A potato cutter's blade grid is taken out for washing every day, and two of these hold its front edge down; 3,000 a year. Each works along an axis that slopes down toward the grid at 40 degrees. Measured up that axis from the point of a 5 mm dimple with a 118 degree cone in the grid's aluminium frame, an M6 thread in the iron table runs from 8 to 16.5 mm. There it opens into a recess 21 mm across. The screw must press the frame both down and back, and an ordinary screwdriver should turn it in wet surroundings.

The tip must always bear before the head does, or the frame would stay loose. From tip to head I make it 17.5 mm, which leaves the head 1 mm clear of the recess floor when the tip sits in the dimple.

The last 7 mm is a plain dog 4.6 mm across, slim enough to pass through the M6 thread. Its 118 degree point matches the dimple, so it centres the frame as it tightens. The slope turns the screw's thrust into a push down as well as back.

The head is 18 mm wide and 3 mm high, which leaves 1.5 mm all round in the recess, and it has a 1.5 mm slot. A relief under the head lets the thread be cut cleanly. It is turned from 303 stainless, which machines well and stands the washing without plating that would wear off.

CAD program (FreeCAD, mm):

```python
"""Nose screw. Its head stands on z = 0 and its tip points down to z = -17.5, which is the dimple's point."""

from math import radians, tan

import FreeCAD as App
import Part
from FreeCAD import Vector

JAM_L = 17.5
JAM_HEAD = (18, 3)
DOG_D = 4.6
DOG_L = 7
RELIEF_D, RELIEF_W, DRIVER_SLOT = 4.5, 1.6, 1.5


def drill_point(across, length):
    """A round that stands on a 118 degree point."""
    cone = across / 2 / tan(radians(59))
    profile = Part.makePolygon([
        Vector(0, 0, 0),
        Vector(across / 2, 0, cone),
        Vector(across / 2, 0, length),
        Vector(0, 0, length),
        Vector(0, 0, 0),
    ])
    return Part.Face(profile).revolve(Vector(0, 0, 0), Vector(0, 0, 1), 360)


def slotted_head(across, high):
    slot = Part.makeBox(
        across, DRIVER_SLOT, DRIVER_SLOT,
        Vector(-across / 2, -DRIVER_SLOT / 2, high - DRIVER_SLOT),
    )
    head = Part.makeCylinder(across / 2, high)
    rim = [e for e in head.Edges if e.BoundBox.ZMin > high - 0.01]
    return head.makeFillet(high - 1, rim).cut(slot)


def thread_end(length, d=6, relief=(RELIEF_D, RELIEF_W), lead=0.7):
    """A threaded end that rises from a shoulder on z = 0."""
    neck, width = relief
    thread = Part.makeCylinder(d / 2, length - width, Vector(0, 0, width))
    rim = [e for e in thread.Edges if e.BoundBox.ZMin > length - 0.01]
    thread = thread.makeChamfer(lead, rim)
    return Part.makeCylinder(neck / 2, width).fuse(thread)


result = slotted_head(*JAM_HEAD).multiFuse([
    thread_end(JAM_L - DOG_L).rotated(Vector(0, 0, 0), Vector(1, 0, 0), 180),
    drill_point(DOG_D, DOG_L).translated(Vector(0, 0, -JAM_L)),
]).removeSplitter()
Part.show(result)
```
